This is the upper half of a quadcopter's frame, flown in rain, 20,000 a year; in mm, heights from the feet, x forward from the axis, it meets the lower half at 68: a waist 76 across and four diagonal arms, screwed from below at 47 out, to motor pods 24.6 across at 110. Each pod carries a guard at 75, with three screws 9.1 off its axis, and a cap hooking under a 9 hole at 72.2; a battery 47 × 45, centred at x −2.1 with a 33 wide bay to y 26, stands at 71.2 over a 17 × 6 plug. The lid, a dome with air slots in both sides, shuts at 81 and turns on a 2 pin at x −43, height 83.6, inside a coil spring 5.2 across, its lugs starting 7.9 off centre; its 7 × 1.5 tongue drops at x 34.9 to an 11 wide latch that reaches 78, whose runners stand up to 6.7 off centre and whose spring bears at x 23.4, height 73.5; 25 wide fins reach 76.5 at both sides, and a 4.4 × 9 lead grommet sits at x −30.8.

One piece has to be deck, battery well, hinge and arm tops, so I mould it in PC-ABS with 1.2 mm walls. The cavity forms the outside and the well; two slides form the pin holes.

The well stands off the battery's 47 × 45 mm outline by 0.3 mm at the top and just under 0.2 mm at the floor. Its kerb stands 2.5 mm over the deck, higher than the 2 mm rain lip outside it, and the lip is cut away 8 mm wide at both sides, so water leaves the deck before it reaches the plug.

Two knuckles, just under 3 mm wide at the pin, sit about 0.5 mm inside the lid's lugs. Ribs behind them run to the well's wall and carry hinge loads into it. A slot 8 × 3 mm passes the tongue.

The arm bosses step 0.6 mm into the lower half and locate it. Each arm has three cross ribs. In the pods, a collar deepens the 9 mm hole down to 72.2 mm, where the cap's hooks catch.

CAD program (CadQuery, mm):

```python
"""Upper shell."""

import math
import cadquery as cq

REACH = 110  # body axis to motor axis
ARM_ANGLES = (-45, -135, 135, 45)  # front right, rear right, rear left, front left
WALL = 1.2
DRAFT = 1
BAND_R, SEAM, DECK = 38, 68, 81
ARM_ROOT, ARM_TIP = 30, 106
ARM_HALF = (8.8, 7)  # half width at root and tip
ARM_RISE = (7.4, 4.6)  # above the seam
POD_R, POD_TOP = 12.3, 75
POD_SCREW_R, POD_BOSS_TOP = 9.1, SEAM + 1.3  # the lower bosses stand over the seam and locate the upper shell
ARM_SCREW_AT = 47
ARM_RIBS = (62, 78, 92)
PILOT, CLEAR, BOSS = 1.35, 2, 3.8  # for 1.7 thread-forming screws
GRILLE_W = 25
GRILLE_TOP = 76.5
WELL_FLOOR, KERB_TOP = 70, DECK + 2.5
LIP_BEVEL = 14  # the rain lip leans away from the arc of the dome's rim
COIL_D = 4.5
COIL_WIRE = 0.7
HINGE_X, HINGE_Z, PIN_D, PIN_L = -43, DECK + (COIL_D + COIL_WIRE) / 2, 2, 24
KNUCKLE_Y, LUG_Y = (4.4, 7.6), (7.9, 12)
HINGE_PAD = -38.6
SHELF_X = HINGE_X - 0.5
BUTTON_W = 11
BUTTON_TOP = 78
BUTTON_Z = 73.5
CHEEK_Y = (5.3, 6.7)
SPRING_SEAT = 23.4
TONGUE_X = (34.1, 35.6)
HUB_TOP = 79
HOOK_R, COLLAR_LOW = 4.5, 72.2  # the collar that the cap's hooks catch under
PACK_X, PACK_SIZE, PACK_BAY, PACK_CORNER = -2.1, (47, 45), (33, 26), 2.6  # the bay takes the cells' tabs and keys the pack: its width and reach
PACK_Z = WELL_FLOOR + WALL
BLADE_PLUG = (17, 6)
GROMMET = (4.4, 9)
GROMMET_X = -30.8


def lean(height, angle=DRAFT):
    """How far a drafted wall moves over that height."""
    return abs(height) * math.tan(math.radians(angle))


def polar(radius, angle):
    return radius * math.cos(math.radians(angle)), radius * math.sin(math.radians(angle))


def outline(*corners):
    """A sketch through corners (u, v), or (u, v, radius) where they are rounded."""
    points = [c[:2] for c in corners]
    sketch = cq.Sketch().polygon([*points, points[0]])
    for u, v, radius in (c for c in corners if len(c) > 2):
        sketch = sketch.vertices(cq.selectors.NearestToPointSelector((u, v, 0))).fillet(radius).reset()
    return sketch


def pad(width, length, radius, shrink=0.0):
    """A rectangle with round corners."""
    sketch = cq.Sketch().rect(width - 2 * shrink, length - 2 * shrink)
    if radius > shrink:
        sketch = sketch.vertices().fillet(radius - shrink).reset()
    return sketch


def post(d, root, tip, draft=DRAFT):
    """Feature: a round boss or hole of diameter d at height root, which narrows toward height tip."""
    height, start, way = abs(tip - root), cq.Vector(0, 0, root), cq.Vector(0, 0, tip - root)
    if draft:
        return cq.Workplane(obj=cq.Solid.makeCone(d / 2, d / 2 - lean(height, draft), height, start, way))
    return cq.Workplane(obj=cq.Solid.makeCylinder(d / 2, height, start, way))


def block(width, length, root, tip, radius=0.0, draft=DRAFT):
    """Feature: a rib, pad or pocket of that size at height root, which narrows toward height tip."""
    end = pad(width, length, radius, lean(tip - root, draft)).moved(cq.Location((0, 0, tip - root)))
    return cq.Workplane("XY", origin=(0, 0, root)).placeSketch(pad(width, length, radius), end).loft(ruled=True)


def pack_block(inset, root, tip, draft):
    """Feature: the battery's outline with its bay, moved in by inset at height root; it narrows toward height tip."""
    pack = block(PACK_SIZE[0] - 2 * inset, PACK_SIZE[1] - 2 * inset, root, tip, PACK_CORNER - inset, draft)
    bay = block(PACK_BAY[0] - 2 * inset, PACK_BAY[1] - 2 * inset, root, tip, PACK_CORNER - inset, draft)
    return pack.union(bay.translate((0, PACK_BAY[1] / 2, 0))).translate((PACK_X, 0, 0))


def pod_screws():
    return [polar(POD_SCREW_R, angle) for angle in (-90, 0, 90)]


def turn(angle):
    return cq.Location((0, 0, 0), (0, 0, 1), angle)


def on_arms(distance=0.0):
    """A place on each arm, with x pointing outward along it."""
    return [turn(angle) * cq.Location((distance, 0, 0)) for angle in ARM_ANGLES]


def placed(feature, places):
    """A copy of the feature at each place."""
    return cq.Workplane().newObject([feature.val().moved(place) for place in places])


def joints(body, rise, near, far):
    """The short edges, up to that rise above the seam, where the arms meet the band or the pods."""

    def is_joint(e):
        p = e.positionAt(0.5)
        return (
            0.2 < p.z - SEAM < rise
            and near < math.hypot(p.x, p.y) < far
            and abs(abs(p.x) - abs(p.y)) < 15
            and e.geomType() != "CIRCLE"
            and e.Length() < 20
        )

    return body.edges().filter(is_joint)


def frame_body(inset=0.0):
    """Waistband, arms and pods above the seam; with an inset, the room inside them."""
    sections = []
    for x, half, height in zip((ARM_ROOT, ARM_TIP), ARM_HALF, ARM_RISE):
        half, top, r = half - inset, SEAM + height - inset, 0.82 * height - inset
        slim = half - lean(height - inset, 3)
        section = outline((half, SEAM), (slim, top, r), (-slim, top, r), (-half, SEAM))
        sections.append(section.moved(cq.Location((0, 0, x))))
    arm = cq.Workplane("YZ").placeSketch(*sections).loft(ruled=True)
    body = (
        post(2 * (BAND_R - inset), SEAM, DECK - inset)
        .union(placed(arm, on_arms()))
        .union(placed(post(2 * (POD_R - inset), SEAM, POD_TOP - inset), on_arms(REACH)))
    )
    if not inset:
        body = joints(body, ARM_RISE[0], 0, 50).fillet(5)
        body = joints(body, ARM_RISE[1] + 0.5, 90, 103).fillet(1.9)
    return body


def hinge_cheeks(profile, span, low):
    """The two knuckles or lugs of the hinge: that side view between two distances from the middle."""
    cheek = block(20, span[1] - span[0], low, low + 20, draft=0.6)
    middle = sum(span) / 2
    cheeks = cheek.translate((HINGE_X, middle, 0)).union(cheek.translate((HINGE_X, -middle, 0)))
    return cq.Workplane("XZ").placeSketch(profile).extrude(span[1] + 1, both=True).intersect(cheeks)


def notch(width, top, radius, low=SEAM - 1):
    """An opening that stands on the seam, with round upper corners."""
    slim = width / 2 - lean(top - low)
    return outline((width / 2, low), (slim, top, radius), (-slim, top, radius), (-width / 2, low))


roof = DECK - WALL

# ribs and bosses, trimmed to the middle of the shell's wall
inner = cq.Workplane()
for distance in ARM_RIBS:
    inner = inner.union(placed(block(0.95, 20, POD_TOP, SEAM + 0.3, draft=0.6), on_arms(distance)))
for angle in (-90, 0, 90):
    places = [pod * turn(angle) * cq.Location((POD_SCREW_R + 0.8, 0, 0)) for pod in on_arms(REACH)]
    inner = inner.union(placed(block(5.6, BOSS + 0.4, POD_TOP, POD_BOSS_TOP, 1.8, 0.6), places))
for side in (1, -1):
    # the button's guides
    guide = block(16, 1.1, roof + 0.1, WELL_FLOOR + 1, draft=0.6)
    inner = inner.union(guide.translate((29.9, side * (CHEEK_Y[1] + 0.65), 0)))
    # they brace the hinge against the battery well
    for y in (KNUCKLE_Y[1] - 1, sum(LUG_Y) / 2):
        brace = block(15, 1.2, roof + 0.1, WELL_FLOOR + 1, draft=0.6)
        inner = inner.union(brace.translate((-30.4, side * y, 0)))
inner = inner.intersect(frame_body(WALL / 2))

shell = frame_body().union(block(6, 2 * LUG_Y[1], SEAM, DECK, 0.6, 0.6).translate((HINGE_PAD + 3, 0, 0)))
shell = (
    shell.edges("%CIRCLE")
    .filter(lambda e: abs(e.BoundingBox().zmin - POD_TOP) + abs(e.BoundingBox().zmax - POD_TOP) < 0.01)
    .fillet(0.3)
)
shell = shell.cut(frame_body(WALL)).union(inner)

shell = (
    shell.union(post(2 * BAND_R - 3.6, DECK, DECK + 2, LIP_BEVEL))  # rain lip under the dome
    .cut(post(2 * BAND_R - 5.8, DECK + 2, DECK))
    .cut(block(8, 2 * BAND_R, DECK + 3, DECK, draft=0))  # the deck drains under the dome's slots
    .union(pack_block(-0.3 - WALL, roof + 0.1, WELL_FLOOR, 0.6))  # battery well, with a kerb above the lip
    .union(pack_block(-0.35 - WALL, DECK, KERB_TOP, DRAFT))
    .cut(pack_block(-0.3, KERB_TOP, PACK_Z, 0.6))
    .cut(block(BLADE_PLUG[0] + 0.6, BLADE_PLUG[1] + 0.6, PACK_Z, WELL_FLOOR, 1))
)

spring_seat = block(1 + 2 * lean(roof - BUTTON_Z, 0.6), 6, roof, WELL_FLOOR + 1, draft=0.6)
tongue_x = sum(TONGUE_X) / 2 + 0.2
shell = (
    shell.union(spring_seat.translate((SPRING_SEAT - 0.5, 0, 0)))
    .cut(block(*GROMMET, DECK, roof, 1).translate((GROMMET_X, 0, 0)))  # passes the plug of the grommet's lead
    .cut(block(3, 8, DECK, roof, 0.4, 0).translate((tongue_x, 0, 0)))  # passes the dome's tongue
    .cut(block(4, 10, DECK + 3, DECK, draft=0).translate((tongue_x, 0, 0)))
)

for side in (1, -1):
    grille = notch(GRILLE_W + 0.3, GRILLE_TOP + 0.1, 1.2)
    shell = shell.cut(cq.Workplane("XZ", origin=(0, -side * 32, 0)).placeSketch(grille).extrude(side * 8))
button = notch(BUTTON_W + 0.45, BUTTON_TOP + 0.15, 2.6)
shell = shell.cut(cq.Workplane("YZ", origin=(35.6, 0, 0)).placeSketch(button).extrude(5))

screw_places = [pod * cq.Location((x, y, 0)) for pod in on_arms(REACH) for x, y in pod_screws()]
shell = (
    shell.union(placed(post(BOSS + 0.1, SEAM + 6, SEAM - 0.6, 0.6), on_arms(ARM_SCREW_AT)))
    .cut(placed(post(PILOT + 0.05, SEAM - 0.6, SEAM + 5.4, 0.5), on_arms(ARM_SCREW_AT)))
    .union(placed(post(2 * (HOOK_R + WALL), POD_TOP, POD_TOP + WALL), on_arms(REACH)))
    .union(placed(post(2 * (HOOK_R + WALL), POD_TOP - WALL, COLLAR_LOW), on_arms(REACH)))
    .cut(placed(post(2 * HOOK_R, HUB_TOP, COLLAR_LOW, 0), on_arms(REACH)))
    .cut(placed(post(CLEAR + 0.05, POD_TOP, SEAM, 0.6), screw_places))
)

rear, front = HINGE_X - 3, HINGE_X + 4.5
root = [(HINGE_PAD + 0.8, DECK - 0.1), (HINGE_PAD + 0.8, SEAM), (HINGE_PAD, SEAM), (HINGE_PAD - 0.1, DECK - 6.8), (HINGE_X + 1.6, DECK - 1.6, 2)]
eye = [(rear, DECK - 0.6, 2.4), (rear + 0.1, HINGE_Z + 2.9, 2.6), (front - 0.15, HINGE_Z + 2.9, 3.5), (front, DECK - 0.1)]
knuckle = outline(*root, *eye)
below = outline((SHELF_X - 0.2, SEAM), (SHELF_X, DECK - 0.2), (0, DECK - 0.2), (0, SEAM))
shelf = (  # under the spring
    cq.Workplane("XZ")
    .placeSketch(knuckle)
    .extrude(KNUCKLE_Y[0] + 0.3, both=True)
    .intersect(cq.Workplane("XZ").placeSketch(below).extrude(KNUCKLE_Y[0] + 1, both=True))
)
pin_hole = cq.Workplane("XZ", origin=(HINGE_X, 0, HINGE_Z)).circle(PIN_D / 2).extrude(PIN_L / 2 + 1, both=True)
shell = shell.union(hinge_cheeks(knuckle, KNUCKLE_Y, SEAM)).union(shelf).cut(pin_hole)

result = shell
```
